- A holder on each side of a floor scrubber, where users hang a mop, a spray bottle or a bag: 50 N.
- It sits on a nearly upright plastic tank wall. That face is the datum.
- The wall has two M6 threads, 48 mm apart along the machine. One may hold a cap screw whose 10 mm head stands 6.4 mm off the wall.
- Hooks up to 25 mm wide and 5 mm thick must pass behind the rail, from above or below.
- It must not turn or work loose, though people knock it in doorways. It may stand out 22 mm at most.
- One visible screw is enough.
- Water, detergent, sunlight through windows. 8,000 a year.

At 8,000 a year a small PP moulding is the simple answer: a hollow bar, 98 x 38 mm and 18.6 mm high, with 2.5 mm walls and a rounded outer edge for knocks.

Both long sides are cut away at the wall over 78 mm, to a height of 6.6 mm. A 5 mm hook passes behind from either side, through the 32 mm between two inner posts.

These posts stand over the threads, 24 mm each side of the middle. One takes the visible screw, sunk in a 12 mm well. Its 8.3 mm hole leaves room for a metal sleeve, because PP creeps under a screw head and the joint would slacken. The floor under the head is 3.6 mm thick, but the rail is drawn 0.4 mm off the wall: a sleeve that fills the drawn 4 mm would leave the rail loose by 0.4 mm. So the sleeve, a bought stainless one of 8 x 6.3 mm, is 3.5 mm long: the screw draws the rail onto the wall and squeezes the floor by 0.1 mm before it stops on metal. The other post has a 10.5 mm blind bore that drops over the cap screw's head. That stops the rail from turning, with no second visible screw.

The model, in FreeCAD:

```python
"""Rail. Hooks for a mop or a bottle catch in the slots behind it. The head of a second screw, under it, keeps it from turning.

The wall is z = 0; the rail's back is drawn 0.4 off it. The screw's sleeve, 8 x 6.3 x 3.5, is a piece of its own, 0.1 shorter than the floor is thick."""

import math
import FreeCAD as App
import Part
from FreeCAD import Vector

RAIL_SCREW = 24


def outline(x0, x1, y0, y1, z, r=0, shrink=0):
    """A rectangle with rounded corners, moved inward by shrink."""
    x0, x1, y0, y1 = x0 + shrink, x1 - shrink, y0 + shrink, y1 - shrink
    if not r:
        return Part.makePolygon([Vector(x0, y0, z), Vector(x1, y0, z), Vector(x1, y1, z), Vector(x0, y1, z), Vector(x0, y0, z)])
    r -= shrink
    k = r * (1 - math.sqrt(0.5))
    edges = [
        Part.LineSegment(Vector(x0 + r, y0, z), Vector(x1 - r, y0, z)),
        Part.Arc(Vector(x1 - r, y0, z), Vector(x1 - k, y0 + k, z), Vector(x1, y0 + r, z)),
        Part.LineSegment(Vector(x1, y0 + r, z), Vector(x1, y1 - r, z)),
        Part.Arc(Vector(x1, y1 - r, z), Vector(x1 - k, y1 - k, z), Vector(x1 - r, y1, z)),
        Part.LineSegment(Vector(x1 - r, y1, z), Vector(x0 + r, y1, z)),
        Part.Arc(Vector(x0 + r, y1, z), Vector(x0 + k, y1 - k, z), Vector(x0, y1 - r, z)),
        Part.LineSegment(Vector(x0, y1 - r, z), Vector(x0, y0 + r, z)),
        Part.Arc(Vector(x0, y0 + r, z), Vector(x0 + k, y0 + k, z), Vector(x0 + r, y0, z)),
    ]
    return Part.Wire([e.toShape() for e in edges])


def block(x0, x1, y0, y1, z0, z1, r=0, draft=0):
    """An outline drawn from z0 to z1, narrowing on its way by the draft angle."""
    shrink = abs(z1 - z0) * math.tan(math.radians(draft))
    return Part.makeLoft([outline(x0, x1, y0, y1, z0, r), outline(x0, x1, y0, y1, z1, r, shrink)], True, True)


def rod(d, z0, z1, x=0, y=0, draft=0):
    end = d / 2 - abs(z1 - z0) * math.tan(math.radians(draft))
    return Part.makeCone(d / 2, end, abs(z1 - z0), Vector(x, y, z0), Vector(0, 0, math.copysign(1, z1 - z0)))


rail = block(-49, 49, -19, 19, 0.4, 19, 6, 5)
rail = rail.makeFillet(3, [e for e in rail.Edges if e.BoundBox.ZMin > 18.9])
rail = rail.cut([block(-46.5, 46.5, -16.5, 16.5, 0, 16.5, 3.5, 5), block(-39, 39, -25, 25, 0, 7, draft=10)])
rail = rail.fuse([rod(17, 17, 0.4, RAIL_SCREW, draft=1), rod(15.4, 17, 0.4, -RAIL_SCREW, draft=1)]).removeSplitter()
rail = rail.cut([rod(12, 20, 4, RAIL_SCREW, draft=1), rod(8.3, 4.5, 0, RAIL_SCREW, draft=1), rod(10.5, 0, 16.5, -RAIL_SCREW, draft=1)])

result = rail.removeSplitter()
Part.show(result)
```
